- Part of a dry slip clutch on a motor shaft: it must turn with the shaft, slide along it, and back a friction lining.
- Shaft: 29.96 mm across, with one flat 13.2 mm from its axis.
- Lining: a bonded ring, 30.3 x 38 mm and 0.5 mm thick.
- Each clutch has one washer in front of its slipping ring and two behind, the last against a circlip. The three may take up 1.5 mm of shaft length together.
- Load: 113 N of clamping, and up to 0.83 Nm through one lining.
- Slips only when a brake catches the shaft at speed.
- Three to a clutch and three such clutches to a machine: 13,500 a year.

At 13,500 a year a compound die pays. It cuts bore and outline in one stroke, which keeps them concentric and the washer flat; tumbling then removes the burr that would hold the lining off.

The 1.5 mm of shaft length sets the thickness at 0.5 mm each. The torque must therefore enter through a very thin edge. Contact is near the end of the shaft's flat, about 7 mm from its middle, so 0.83 Nm becomes roughly 120 N on a 0.5 mm edge. Soft sheet would be dented there, so the washer is hard spring steel strip.

The bore is 30.1 mm and its flat lies 13.3 mm from the centre, 0.1 mm clear of the shaft's. That lets the washer slide freely as the clutch is clamped. The outside is 38 mm, so the whole lining is backed.

The model, in build123d:

```python
"""Large friction washer."""

import math
from types import SimpleNamespace
from build123d import *

SHOULDER_SIDE = 135.85  # upper arm beside axis 1
POST_LOW = 12
POST_HIGH = 18
POST_TOP = 6
POST_SENSOR = 20
BOARD = 1.6
REAR_PLATE = 1.5
PILOT_HIGH = 6
NOSE_GAP = 0.4
PIN_FLOOR = 1.2
STAR_ABOVE = 5.7
FRICTION_WASHER = 0.5
LINING = 0.5
CLUTCH_SPRING = 2.2
CLUTCH_SHIM = 1
SENSOR_HIGH = 10
CUP_RELIEF = 1.1
CUP_LID = 0.8
GROMMET_RIM = 0.7
WIRE_TIE_HEAD = (2.4, 3.2, 3)


def joint_sizes(**given):
    """A joint's own sizes, and the heights along its axis that follow from them."""
    s = SimpleNamespace(**given)
    s.end = s.seam - s.out  # the housing's mouth
    s.gear_front = s.flange - s.out
    s.cam_front = s.gear_front + NOSE_GAP + s.clip_land
    s.gear_back = s.gear_front + s.gear_long
    s.shoulder = s.gear_back + s.adapter
    s.adapter_top = s.shoulder + 1.2
    s.stack_from = s.adapter_top + 1 + s.winding
    s.stack_to = s.stack_from + s.stack
    s.ceiling = s.stack_to + s.winding + 3
    s.deck = s.ceiling + s.deck_thick
    s.star = s.deck + STAR_ABOVE
    s.brake = s.star - LINING - FRICTION_WASHER
    s.shim = s.brake - CLUTCH_SPRING - CLUTCH_SHIM
    s.clip = s.star + s.star_thick + LINING + 2 * FRICTION_WASHER
    s.board = s.deck + POST_LOW
    s.board_top = s.board + BOARD
    s.disc = s.deck + POST_SENSOR + SENSOR_HIGH / 2
    s.plate = s.board_top + POST_HIGH
    s.cap_seat = s.plate + REAR_PLATE + POST_TOP
    s.pin_r = s.star_r + 2
    s.pin_floor = s.ceiling + PIN_FLOOR
    s.well = s.gear_front - s.seal[2]
    s.tube_from = -s.out - PILOT_HIGH + 1
    s.tube_to = s.plate + s.tube_bearing[2]
    s.cup_top = s.tube_to + CUP_RELIEF + CUP_LID
    s.tie = s.cup_top + GROMMET_RIM - s.tie_sunk + WIRE_TIE_HEAD[2] / 2
    s.screws = [360 * k / s.bosses for k in range(s.bosses) if k % (s.bosses // 2)]  # port screw at 0, guide pin at 180
    s.gear_angles = [s.gear_start + 360 * k / s.gear_screws for k in range(s.gear_screws)]
    s.socket_thread = s.screw_long - 2
    s.gear_thread = (2 * s.m + 0.6, 1.6)  # depth, and pitches drilled beyond it
    s.tilt = math.tan(math.radians(s.slant))
    return s


LARGE = joint_sizes(
    name="Large", r=58, port=66.65, out=SHOULDER_SIDE - 66.65, seam=8, top=68.5, rim=45.5, slant=13, crown=12, label=False,
    m=4, bosses=12, screw_r=51, screw_long=12, washer=8.2, washer_thick=0.8, hexagon=7, hexagon_high=2.8, twist=9,
    posts=(45, 135, 225, 315), post_r=51, ear=4.5, flange_rim=3.5,
    wall=3.5, lip_wall=2.4, boss=3.7, pillar=12, ledge=4, window=(23, 17), deck_thick=8.5, web=5,  # casting
    flange=5, pilot_r=46, grease_r=27, adapter=4, tube_r=10, tube_wall=1.5, tube_step=1, tube_bearing=(10, 13.5, 4),
    gear_r=55, gear_long=34, spline_r=42.5, spline=10, pitch_r=31.6, hat_r=42, roller_r=43.5, roller=5, rollers=36,  # size 25
    gear_screws=12, gear_start=15, fixed_r=51, fixed_long=35, output_screws=16, output_r=38.5, output_long=25, cord=1.5, cam=12,
    stator_r=42.5, stack=23, winding=5, gap_r=31.5, rotor_r=25.5, stack_rim=2.2,
    bearing=(15, 21, 7), waves=5, wave_thick=0.5, collar_r=16.75, shaft_r=14, shaft_bore=12, flat=13.2,
    clip_groove=14.3, cam_groove=13.3, clip_size=(1.5, 4.7, 3.2), clip_land=2.1,  # DIN 471
    seal=(13, 17, 4), nose_bore=11.25, clutch_spring=(15.5, 0.4, 4.5), shim_r=21, tie_sunk=1.7, wire_grip=3.5, flat_tight=0.5,
    star_r=32.5, star_thick=2, star_arms=4, star_arm=(5.5, 2.5, 4), friction_r=19, disc_r=28, magnet_r=16,
    sensor_at=270, brake_at=90, head_at=180, head_plug=(38, 158), board_r=54, board_bore=20,
    plug_r=46, bus_at=-34, power_at=(-4, 10.5), motor_at=28.5, notch_at=-20, notch=(12, 9), lead_slot=(20, 10), power_pitch=5.5, motor_pitch=5, wire=2.2,
)


def friction_washer_outline(s):
    with BuildSketch() as bore:
        Circle(s.bearing[0] + 0.05)
        with Locations((s.flat + 0.1, 0)):
            Rectangle(s.shaft_r, 2 * s.shaft_r, align=(Align.MIN, Align.CENTER), mode=Mode.SUBTRACT)
    with BuildSketch() as washer:
        Circle(s.friction_r)
        add(bore.sketch, mode=Mode.SUBTRACT)
    return washer.sketch


s = LARGE

with BuildPart() as washer:
    extrude(friction_washer_outline(s), amount=FRICTION_WASHER)

result = washer.part
```
